In each rack drive of a CNC router a shaft takes torque from a belt pulley to a toothed rack. 600 a year.

z runs along the shaft from the drive's mounting face, positive toward the pulley.
- Rack: 22 mm wide, with its middle at z = −66. Module 1.25, pressure angle 20°, left-hand teeth at 19.5°. One turn of the shaft should move the axis about 96 mm.
- Two ball bearings, 20 mm bore and 12 mm wide, stand at z = −29 to −17 and 4 to 16. The shaft must be held endways in them both ways.
- The pulley sits on a taper bush with an 18 mm bore and a keyway for a 6 x 6 mm key, from z = 24 to 49.4.
- Torque up to 27 N m, reversing. Tooth load up to 1.9 kN across the shaft and 0.6 kN along it.
- Dusty air; the teeth get little grease.

At 4.17 mm of rack per tooth, 23 teeth give 95.8 mm a turn. The pinion is then 33 mm across and larger than the shaft, so I cut the teeth on the shaft itself. A separate pinion would need another key, with play at every reversal.

C45 suits this: it turns and hobs well, and the teeth can be induction-hardened against dry running.

- **Teeth:** right-hand, 20 mm wide, so they stay within the 22 mm rack.
- **Collar, 25 mm:** the shoulder for the first bearing. A circlip groove at z = 16 holds the second.
- **Journal, 20.01 mm:** a light press fit, ground after hardening. A groove 19.4 mm across lets the wheel run out at the collar. The bending stress there is about 1,900 × 38 ÷ 717 = 100 MPa from the load across the shaft. The load along it acts 15.25 mm off the axis and adds at most 600 × 15.25 ÷ 717 = 13 MPa.
- **Pulley seat, 17.98 mm:** ends at z = 50, with a keyway 18 mm long and 3.5 mm deep.

The seats step down from the pinion, so bearings and pulley go on from one end.

CAD program (CadQuery, mm):

```python
"""Pinion shaft."""

import math
import cadquery as cq

B6004 = (20, 27, 42, 12)
MODULE, PRESSURE, PINION_TEETH, PINION_W, BACKLASH = 1.25, 20, 23, 20, 0.1
RACK_PITCH = 25 / 6
HELIX = math.degrees(math.acos(math.pi * MODULE / RACK_PITCH))
PINION_R = PINION_TEETH * RACK_PITCH / (2 * math.pi)
PINION_REACH = 66
BOSS_ZS = (-33, 22)
BOSS_LIP = 4
SPACER_L = 21
JOURNAL = B6004[0] + 0.01
BEARING_ZS = (BOSS_ZS[0] + BOSS_LIP, BOSS_ZS[0] + BOSS_LIP + B6004[3] + SPACER_L)
CLIP_Z = BEARING_ZS[1] + B6004[3]
SHAFT_GROOVE = (19, 1.3)
COLLAR_D, PULLEY_BORE, PULLEY_SEAT, KEY = 25, 18, (24, 50), (6, 18, 3.5)  # key: square, long, sunk


def turned(*corners):
    """Half a section through the Z axis, as (radius, z), turned about it."""
    return cq.Workplane("XZ").polyline(corners).close().revolve(360, (0, 0), (0, 1))


KEY_Z = sum(PULLEY_SEAT) / 2


def pinion_section(z):
    """Involute teeth across the axis, the first one along +X."""
    pressure = math.atan(math.tan(math.radians(PRESSURE)) / math.cos(math.radians(HELIX)))
    base, tip, root = PINION_R * math.cos(pressure), PINION_R + MODULE, PINION_R - 1.25 * MODULE

    def flank(radius, side, tooth):
        roll = math.acos(min(base / radius, 1))
        half = (RACK_PITCH / 2 - BACKLASH) / (2 * PINION_R) + math.tan(pressure) - pressure - math.tan(roll) + roll
        angle = 2 * math.pi * tooth / PINION_TEETH + side * half
        return (radius * math.cos(angle), radius * math.sin(angle))

    section = cq.Workplane("XY", origin=(0, 0, z)).moveTo(*flank(root, -1, 0))
    for k in range(PINION_TEETH):
        if k > 0:
            section = section.lineTo(*flank(root, -1, k))
        section = (
            section.lineTo(*flank(base, -1, k))
            .threePointArc(flank(PINION_R, -1, k), flank(tip, -1, k))
            .lineTo(*flank(tip, 1, k))
            .threePointArc(flank(PINION_R, 1, k), flank(base, 1, k))
            .lineTo(*flank(root, 1, k))
        )
    return section.close()


PINION_ZS = (-PINION_REACH - PINION_W / 2, -PINION_REACH + PINION_W / 2)
JOURNAL_R, SEAT_R, LEAD_IN = JOURNAL / 2, PULLEY_BORE / 2 - 0.01, 0.5
RELIEF_D = B6004[0] - 0.6  # the grinding wheel's run-out at the collar

twist, (groove, groove_w) = math.degrees(PINION_W * math.tan(math.radians(HELIX)) / PINION_R), SHAFT_GROOVE

shaft = turned(
    (0, PINION_ZS[1]), (COLLAR_D / 2, PINION_ZS[1]), (COLLAR_D / 2, BEARING_ZS[0]),
    (RELIEF_D / 2, BEARING_ZS[0]), (RELIEF_D / 2, BEARING_ZS[0] + groove_w),
    (JOURNAL_R, BEARING_ZS[0] + groove_w), (JOURNAL_R, CLIP_Z),
    (groove / 2, CLIP_Z), (groove / 2, CLIP_Z + groove_w),
    (JOURNAL_R, CLIP_Z + groove_w), (JOURNAL_R, PULLEY_SEAT[0] - LEAD_IN),
    (JOURNAL_R - LEAD_IN, PULLEY_SEAT[0]), (SEAT_R, PULLEY_SEAT[0]),
    (SEAT_R, PULLEY_SEAT[1] - LEAD_IN), (SEAT_R - LEAD_IN, PULLEY_SEAT[1]), (0, PULLEY_SEAT[1]),
)
pinion = pinion_section(PINION_ZS[0]).twistExtrude(PINION_W, twist)
keyway = (
    cq.Workplane("YZ")
    .workplane(offset=PULLEY_BORE / 2 - KEY[2])
    .center(0, KEY_Z)
    .slot2D(KEY[1], KEY[0], 90)
    .extrude(KEY[0])
)

result = shaft.union(pinion).cut(keyway)
```
